A laboratory balance's coil holds its load through this beam, at 7 to 1. In mm from the pivot axis: two flexures hang from the frame at x = ±11, in the upright plane through the axis, free from 2 above it to 2 below; the load's flexure pulls down with up to 9.5 N in a plane 8 in front, from 2 above; the coil former hangs 56 behind, under a face 2 above, with M2.5 threads 5 before and behind its centre, and a 3 mm gauge pin centres it; two more, in the frame at x = ±5.5 and 5.5 below the axis, hold the beam true while its flexures are clamped; stops 88 behind allow 0.5 each way; a light barrier with a 7 mm slot looks through the tail 96.5 behind. The frame leaves a passage 10 wide above the pivot, flexures have 7 mm square clamp plates with M2.5 screws, and a brass counterweight levels the centre of mass with the pivot; yearly need 2,500.

Thin flexures buckle if they are pushed, so the shape starts from keeping all three in tension. A crossbar lies below the pivot and hangs from the two pivot flexures. The nose stands above the pivot, and the load pulls down on it. A 7 mm square neck joins the two levels.

I mill it from aluminium 6061 bar: it is light, non-magnetic beside the coil's magnet, and the flexure seats come out true to each other. The overload gives at most 9.5 x 8 = 76 N mm, under 2 MPa in the 5 x 7 mm beam.

At the coil the beam widens to 8 mm, because the 4 mm gauge hole would leave only 0.5 mm a side in 5 mm. That hole and the 3 mm screw holes have play, so the pin places the coil. The tail thins to a 2 mm vane with a 1 mm hole for the light. A thread under the crossbar holds the counterweight.

The part in CadQuery (millimetres):

```python
"""Lever. Its crossbar lies below the pivot and its nose above, so that all three flexures pull.

The pivot axis runs along x at y = 14, z = 49.5; +y is behind it and +z is up.
"""

import cadquery as cq

SIDES = (-1, 1)
UP = (0, 0, 1)
LEFT = (-1, 0, 0)
BACK = (0, 1, 0)
LEAF_PITCH = 11
LEAF_GAP = 4
CLAMP = (LEAF_PITCH - LEAF_GAP) / 2
RECEIVER_Y = (6, 13)
COLUMN_Y = (92, 102)
PIVOT_Y = 14
PIVOT_Z = 49.5
PIVOT_X = 11
LEVER_RATIO, BEAM_W, VANE_W, VANE_END = 7, 5, 2, 113
LEVER_Z, LEVER_H = PIVOT_Z + LEAF_GAP / 2, 2 * CLAMP
LEVER_MID, CROSSBAR_MID = LEVER_Z + CLAMP, PIVOT_Z - LEAF_PITCH / 2
GAUGE_D, GAUGE_X = 3, (-5.5, 5.5)
COIL_Y = PIVOT_Y + LEVER_RATIO * (PIVOT_Y - RECEIVER_Y[0])
COIL_SCREWS = (-5, 5)
COUNTERWEIGHT_AT = (0, PIVOT_Y + CLAMP, CROSSBAR_MID - CLAMP)
TAP_DEPTH = 7.5


def both_sides(half):
    """The corners of an outline that is symmetric about x = 0, from its right half."""
    return [*half, *[(-x, y) for x, y in reversed(half)]]


def bore(start, way, d, depth):
    """A drilled hole with the drill's point."""
    drill = (
        cq.Workplane("XZ")
        .polyline([(0, 0), (d / 2, 0), (d / 2, depth), (0, depth + 0.3 * d)])
        .close()
        .revolve(360, (0, 0, 0), (0, 1, 0))
    )
    return cq.Workplane(obj=drill.val().moved(cq.Plane(start, normal=way).location))


def lever_beam():
    """The beam from above: nose, pad for the coil, and vane."""
    nose, beam, pad = CLAMP, BEAM_W / 2, 4
    back, neck = PIVOT_Y + 2 * CLAMP, COLUMN_Y[1] + 3
    outline = both_sides([
        (nose, RECEIVER_Y[0]), (nose, back + 1), (beam, back + 5),
        (beam, COIL_Y - 12), (pad, COIL_Y - 8), (pad, COIL_Y + 8), (beam, COIL_Y + 12),
        (beam, neck), (VANE_W / 2, neck + 2.5), (VANE_W / 2, VANE_END),
    ])
    return (
        cq.Workplane("XY", origin=(0, 0, LEVER_Z))
        .polyline(outline)
        .close()
        .extrude(LEVER_H)
        .edges("|Z")
        .filter(lambda e: back + 0.5 < e.Center().y < neck - 1)
        .fillet(4)
        .edges("|Z")
        .filter(lambda e: neck + 1 < e.Center().y < VANE_END - 1)
        .fillet(3.5)
    )


LEVER_TAPS = [((0, RECEIVER_Y[0], LEVER_MID), TAP_DEPTH), *[((s * PIVOT_X, PIVOT_Y, CROSSBAR_MID), 9) for s in SIDES]]
LEVER_HOLES = [(3, [COIL_Y + y for y in COIL_SCREWS]), (GAUGE_D + 1, [COIL_Y])]
SLIT_AT = (VANE_W / 2, VANE_END - 2.5, LEVER_MID)

lever = lever_beam()
for d, places in LEVER_HOLES:
    lever = lever.cut(
        cq.Workplane("XY", origin=(0, 0, LEVER_Z))
        .pushPoints([(0, y) for y in places])
        .circle(d / 2)
        .extrude(LEVER_H)
    )

crossbar = (
    cq.Workplane("XY", origin=(0, PIVOT_Y + CLAMP, CROSSBAR_MID))
    .box(2 * (PIVOT_X + CLAMP), 2 * CLAMP, 2 * CLAMP)
    .edges("|Z")
    .fillet(0.3)
)
stem = cq.Workplane("XY", origin=(0, PIVOT_Y + CLAMP, PIVOT_Z)).box(2 * CLAMP, 2 * CLAMP, LEAF_GAP)
lever = lever.union(stem).union(crossbar)

for mouth, depth in LEVER_TAPS:
    lever = lever.cut(bore(mouth, BACK, 2.5, depth))
for x in GAUGE_X:
    lever = lever.cut(bore((x, PIVOT_Y, CROSSBAR_MID), BACK, GAUGE_D, 8))
lever = lever.cut(bore(COUNTERWEIGHT_AT, UP, 2.5, TAP_DEPTH)).cut(bore(SLIT_AT, LEFT, 1, 4))

result = lever
```
